A drone's body is two thin aluminium decks, 2 and 3 mm thick, with 54 mm between their inner faces. At each corner a landing leg is bolted on from below.
- Three M5 screws per leg pass down through both decks into the leg's socket. Seen from above they stand at (10, 17), (10, -17) and (-12, 0) mm from the point where the leg's axis meets the underside of the lower deck; x points outward, the way the leg leans.
- A hard landing brings up to about 300 N·m from the leg. Both decks must share it.
- The screws must be tightened fully without drawing the decks together.
- Keep it light: the aircraft carries four, and we build 40 aircraft a year.

If the screws crossed 54 mm of air, they would bend and the lower deck would take the landing alone. A solid column between the decks, clamped by all three screws, makes deck, block and deck act as one. The moment then splits into a push and a pull of about 300 / 0.054 = 5.6 kN in the planes of the decks.

The outline is the triangle of the screws, grown by 5.5 mm with round corners. That leaves 2.75 mm round each 5.5 mm hole. A 20 mm bore through the middle takes out 46 g per block, and leaves 2.25 mm to the nearest screw hole, the thinnest wall. About 580 mm² remains, so three screws at 5 kN each press it with only 26 MPa. That is too little for a hard landing: even when the block tips on its outer edge, 12.8 mm from the screws' centre, 15 kN holds only 190 of the 300 N·m. The screws must be of class 12.9 and tightened to 10 kN each. They then hold 385 N·m and, at a friction of 0.2, 6 kN against sliding, just above the 5.6 kN. The landing crowds their 30 kN onto the outer 200 mm² or so, at about 150 MPa on average; 6061-T6 yields at about 275 MPa and holds.

Outline and holes are milled from above in one set-up. The block is then faced to height in soft jaws, since its height sets the gap between the decks.

CAD program (FreeCAD, mm):

```python
"""Leg block."""

import FreeCAD as App
import Part
from FreeCAD import Vector

LOWER_Z, UPPER_Z = -29, 25  # inner faces of the two decks
LEG_BOLTS = [(10, -17), (10, 17), (-12, 0)]
DOWN = Vector(0, 0, -1)
CLEAR = {3: 3.4, 4: 4.5, 5: 5.5, 6: 6.6}


def on_z(points, z):
    return [Vector(x, y, z) for x, y in points]


corners = on_z(LEG_BOLTS, LOWER_Z)
profile = Part.Face(Part.makePolygon(corners + corners[:1])).makeOffset2D(5.5)
block = profile.extrude(Vector(0, 0, UPPER_Z - LOWER_Z))

holes = [Part.makeCylinder(CLEAR[5] / 2, UPPER_Z - LOWER_Z, p, DOWN) for p in on_z(LEG_BOLTS, UPPER_Z)]
holes.append(Part.makeCylinder(20 / 2, UPPER_Z - LOWER_Z, Vector(3, 0, UPPER_Z), DOWN))
block = block.cut(holes)

result = block
Part.show(result)
```
